This part carries the circuit board of an alternator's voltage regulator and holds the liquid resin that seals it. Datum: centre of the bolt pattern, on the mounting face.

- Four M4 bolts on 124 x 86 mm, tightened from above, with lock nuts; heads and conical spring washers 7 mm across.
- Board 1.6 mm thick, a cross of two bars, 142.6 x 73.6 mm and 110.6 x 105.2 mm. At least 2 mm of resin under it, 3.5 mm over it.
- The board may be propped at x -47, y ±42 and ±12; x -8 and 17, y ±49; x 20, y ±22; x 58, y ±35.
- Three 5 mm lamps lie along x from x = 69 outward, at y 0, -7.62 and -15.24, their axes 13.9 mm above the board's underside.
- A bare live jumper reaches out to x -58 between y -48 and -14, its underside 23.4 mm above the mounting face. The bolts are earthed.
- Room: 170 x 130 mm.
- -40 to +70 °C, vibration, live circuit inside. 20,000 a year; the mould opens in one straight line.

The tray must insulate, hold liquid and stay bolted while warm. I mould it in flame-retardant PC-ABS, parted under the rim, with 0.6 to 1.5° of draft.

The pocket follows the board's cross, so the four feet fit into its notches and no bolt hole pierces the resin. Walls and floor are about 2.2 mm. Twelve posts, 3 mm across and 3.2 mm high, give the resin its room under the board.

Each foot is 11 mm square. An 8 mm counterbore puts the bolt's seat 10 mm below the top of the rim, so that the nearest head lies 5.9 mm under the live jumper. At 0.25 N m over the lock nut's running torque the bolt pulls about 312 N, or 14 MPa under its washer, low enough to limit creep.

The rim is 152 x 115 mm and 2 mm thick. Round cradles with 0.5 mm of play let the lamps look out over it. They leave only 0.3 mm of the overhang below them, a thin spot that I accept because it carries nothing.

The part in CadQuery (millimetres):

```python
"""Tray."""

import cadquery as cq

RIM_L, RIM_W, RIM_T, RIM_CUT, RIM_Z = 152, 115, 2, 18.5, 23
POCKET = [(144, 75), (112, 106.6)]  # the two bars of a cross, at the rim
WALL, FLOOR_Z, DRAFT, FINE_DRAFT = 2.2, 5, 1.5, 0.6
FOOT, FOOT_R = 11, 3
BOLTS, BOLT_D, COUNTERBORE_D, BOLT_SEAT_Z = (124, 86), 5.2, 8, 13
POST_D, POST_H = 3, 3.2
POSTS = [(x, s * y) for x, y in [(-47, 42), (-47, 12), (-8, 49), (17, 49), (20, 22), (58, 35)] for s in (1, -1)]
PANEL_RIBS = [(0, -38.5, 103, 0.5), (0, 36.5, 103, 0.5), (8.5, -1, 0.5, 75), (38, -1, 59, 0.5), (-19, 44, 0.5, 15), (18, 44, 0.5, 15)]
PIPS_AT, PIP_PITCH, PIP_D = (-65, -1.4), 5.2, 1.4  # on the underside, one for each terminal
WAYS = ["T6", "T5", "T4", "T3", "T2", "T1", "T0", "B", "FP", "FM", "HZ", "GND", "POT"]
LED_X, LED_Y, LED_PITCH, LED_Z, LED_D, LED_L, LED_PLAY = 69, 0, 7.62, 24.3, 5, 8.6, 0.5
NOTCH_Y, NOTCH_W, NOTCH_DEPTH = -23, 8, 1  # in the rim, beside the lamps
led_places = [(LED_Y - k * LED_PITCH, LED_Z) for k in range(3)]


def cross(grow, outer_r):
    """The pocket's outline, grown all round."""
    (x1, y1), (x2, y2) = [(length / 2 + grow, width / 2 + grow) for length, width in POCKET]
    points = [
        (x1, y1), (x2, y1), (x2, y2), (-x2, y2), (-x2, y1), (-x1, y1),
        (-x1, -y1), (-x2, -y1), (-x2, -y2), (x2, -y2), (x2, -y1), (x1, -y1),
        (x1, y1),
    ]
    inner = cq.selectors.BoxSelector((-x2 - 0.1, -y1 - 0.1, -1), (x2 + 0.1, y1 + 0.1, 1))
    return (
        cq.Sketch()
        .polygon(points)
        .vertices(-inner)
        .fillet(outer_r)
        .reset()
        .vertices(inner)
        .fillet(5 - grow)
        .reset()
    )


def down_from(z):
    """A workplane at height z that faces down."""
    return cq.Workplane(cq.Plane(origin=(0, 0, z), xDir=(1, 0, 0), normal=(0, 0, -1)))


def tray_room():
    posts = (
        cq.Workplane("XY", origin=(0, 0, FLOOR_Z + WALL))
        .pushPoints(POSTS)
        .circle(POST_D / 2)
        .extrude(POST_H, taper=DRAFT)
    )
    return (
        down_from(RIM_Z)
        .placeSketch(cross(0, 1.2))
        .extrude(RIM_Z - FLOOR_Z - WALL, taper=DRAFT)
        .faces("<Z")
        .edges()
        .fillet(0.6)
        .cut(posts)
    )


tray = (
    down_from(RIM_Z - RIM_T)
    .placeSketch(cross(WALL, 1.2 + WALL))
    .extrude(RIM_Z - RIM_T - FLOOR_Z, taper=DRAFT)
    .faces("<Z")
    .edges()
    .fillet(1)
)

feet = (
    cq.Workplane("XY")
    .placeSketch(cq.Sketch().rarray(*BOLTS, 2, 2).rect(FOOT, FOOT).reset().vertices().fillet(FOOT_R).reset())
    .extrude(RIM_Z - RIM_T, taper=-FINE_DRAFT)
)

rim = (
    cq.Workplane("XY", origin=(0, 0, RIM_Z - RIM_T))
    .placeSketch(
        cq.Sketch().rect(RIM_L, RIM_W).vertices().chamfer(RIM_CUT).reset().vertices().fillet(4).reset()
    )
    .extrude(RIM_T, taper=DRAFT)
)

tray = tray.union(feet).union(rim).cut(tray_room())

for plane, d, depth, draft in (
    (cq.Workplane("XY"), BOLT_D, BOLT_SEAT_Z, DRAFT),
    (down_from(RIM_Z), COUNTERBORE_D, RIM_Z - BOLT_SEAT_Z, FINE_DRAFT),
):
    tray = tray.cut(plane.rarray(*BOLTS, 2, 2).circle(d / 2).extrude(depth, taper=draft))

# cradles of the lamps, and the notch
cradles = (
    cq.Sketch()
    .push(led_places)
    .circle(LED_D / 2 + LED_PLAY)
    .reset()
    .push([(NOTCH_Y, RIM_Z)])
    .trapezoid(NOTCH_W, 2 * NOTCH_DEPTH, 80, angle=180)
    .reset()
)
tray = tray.cut(cq.Workplane("YZ", origin=(LED_X, 0, 0)).placeSketch(cradles).extrude(LED_L))

# fine ribs that divide the underside into panels, and the pips
ribs = (
    cq.Workplane("XY", origin=(*PIPS_AT, FLOOR_Z))
    .rarray(1, PIP_PITCH, 1, len(WAYS))
    .circle(PIP_D / 2)
    .extrude(-0.25)
)
for x, y, length, width in PANEL_RIBS:
    ribs = ribs.union(cq.Workplane("XY", origin=(x, y, FLOOR_Z)).rect(length, width).extrude(-0.25))

result = tray.union(ribs)
```
